The control case at the tip of a spray drone's lance needs a lid that keeps jets of water off a servo and a radio receiver; 600 a year, in a shape that is likely to change with the nozzles on offer. Measured from the lance's axis (z = 0) above the nozzle's pivot, x to the tail, the case's rim runs from x = −51 to 21 and y = ±18, is 2 mm wide and ends at z = 16, with a foam seal that wants 1 mm of room, and four posts for 2.2 mm screws end at z = 17, at (−37, ±16.5) and (15, ±15.6). The receiver stands at x = −19 to 5, y = ±8, up to z = 20, where two 2.5 mm aerial rods leave it at x = 1 and −13, leaning forward by 13° and 18°, each to be sealed by a rubber sleeve 5.3 mm across and 4 mm long.

Two sealed bores at different angles would need their own slides in a mould, and the shape won't stay the same. So the lid is printed in PA12 powder, which needs no tool and no draft.

A 2 mm plate follows the case's outline and rests on the four posts at z = 17. The posts leave 1 mm for the seal, whatever the screws' torque.

The receiver reaches above the plate's underside, so a hollow hump with sloping ends rises over it to z = 34. Two collars, 8 mm across, stand in the hump along the rods' own lines. Each has a 5 mm seat for the rubber sleeve and below it a 2.9 mm hole, whose step keeps the sleeve from being pushed into the case. The rods go in from outside, through the sleeves, after the lid is screwed down.

The model, in build123d:

```python
"""Head lid."""

import math
from build123d import *

CUT, ADD = Mode.SUBTRACT, Mode.ADD
UP, DOWN = (0, 0, 1), (0, 0, -1)


def tan(angle):
    return math.tan(math.radians(angle))


def both(half):
    """A list of points or corners on the +y side, closed by its mirror image."""
    return [*half, *[(x, -y, *rest) for x, y, *rest in reversed(half)]]


def oblong(x0, x1, half_width, r):
    return both([(x0, half_width, r), (x1, half_width, r)])


RIM_SEAL_GAP = 1
CASE_X = (-51, 21)
CASE_HALF = 18
CASE_Z = (-10, 16)
CASE_WALL = 2
CASE_PLAN = oblong(*CASE_X, CASE_HALF, 3)
HEAD_LID_Z = CASE_Z[1] + RIM_SEAL_GAP
HUMP_X = (-24, 20)
HUMP_HALF = 13
HUMP_TOP = 34
HEAD_LID_SCREWS = both([(-37, 16.5), (15, 15.6)])
HEAD_BOSS_D = 6.4
SERVO_HALF = 10
SERVO_Z = CASE_Z[0] + CASE_WALL + SERVO_HALF
SERVO_TOP = SERVO_Z + SERVO_HALF
RECEIVER_T = 8
WHIPS, WHIP_D, WHIP_SEAL_D, WHIP_SEAL = [(1, 13, 168), (-13, 18, 141)], 2.5, 5, (13, 17)  # foot x, forward lean, length


def outline(corners, z=0, inset=0):
    """The face inside clockwise corners (x, y, radius) at height z, drawn in by inset."""
    points, arcs = [Vector(x, y, z) for x, y, _ in corners], []
    for k, point in enumerate(points):
        come, go = (point - points[k - 1]).normalized(), (points[(k + 1) % len(points)] - point).normalized()
        first, second = come.cross(Vector(UP)), go.cross(Vector(UP))
        convex = 1 if come.cross(go).Z < 0 else -1
        r = convex * max(corners[k][2] - convex * inset, 0.5)
        centre = point + (first + second) * ((inset + r) / (1 + first.dot(second)))
        arcs.append([centre - way * r for way in (first, (first + second).normalized(), second)])
    edges = [e for k, arc in enumerate(arcs) for e in (Edge.make_line(arcs[k - 1][2], arc[0]), Edge.make_three_point_arc(*arc))]
    return Face(Wire(edges))


def plate(plan, z0, z1, mode=ADD):
    extrude(outline(plan, z0), z1 - z0, dir=UP, mode=mode)


def pegs(points, z0, z1, d, draft=0, mode=ADD, at=Location()):
    """Round bosses or holes, d across at z0 and narrowing toward z1."""
    high, toward = abs(z1 - z0), UP if z1 > z0 else DOWN
    bases = [Plane((x, y, z0), x_dir=(1, 0, 0), z_dir=toward) for x, y in points]
    add([at * (Solid.make_cone(d / 2, d / 2 - high * tan(draft), high, base) if draft else Solid.make_cylinder(d / 2, high, base))
         for base in bases], mode=mode)


def peg(z0, z1, d, draft=0, mode=ADD, at=Location()):
    pegs([(0, 0)], z0, z1, d, draft, mode, at)


WHIP_FEET = [Pos(x, 0, SERVO_TOP + RECEIVER_T) * Rot(Y=-lean) for x, lean, _ in WHIPS]

(x0, x1), z0, w = HUMP_X, HEAD_LID_Z, CASE_WALL
foot, top = oblong(x0, x1, HUMP_HALF, 3), oblong(x0 + 11, x1 - 6, HUMP_HALF - 1, 4)
with BuildPart() as lid:
    plate(CASE_PLAN, z0, z0 + w)
    pegs(HEAD_LID_SCREWS, z0, z0 + w, HEAD_BOSS_D)
    loft([outline(foot, z0 + w), outline(top, HUMP_TOP)], ruled=True)
    for whip_foot in WHIP_FEET:
        peg(1, WHIP_SEAL[1], WHIP_SEAL_D + 3, at=whip_foot)
    loft([outline(foot, z0, w), outline(foot, z0 + w, w), outline(top, HUMP_TOP - w, w)], ruled=True, mode=CUT)
    pegs(HEAD_LID_SCREWS, z0, z0 + w, 2.5, mode=CUT)
    for whip_foot in WHIP_FEET:
        peg(WHIP_SEAL[0] - 2, WHIP_SEAL[1], WHIP_SEAL_D + 3, at=whip_foot)
        peg(0, WHIP_SEAL[1], WHIP_D + 0.4, mode=CUT, at=whip_foot)
        peg(*WHIP_SEAL, WHIP_SEAL_D, mode=CUT, at=whip_foot)

result = lid.part
```
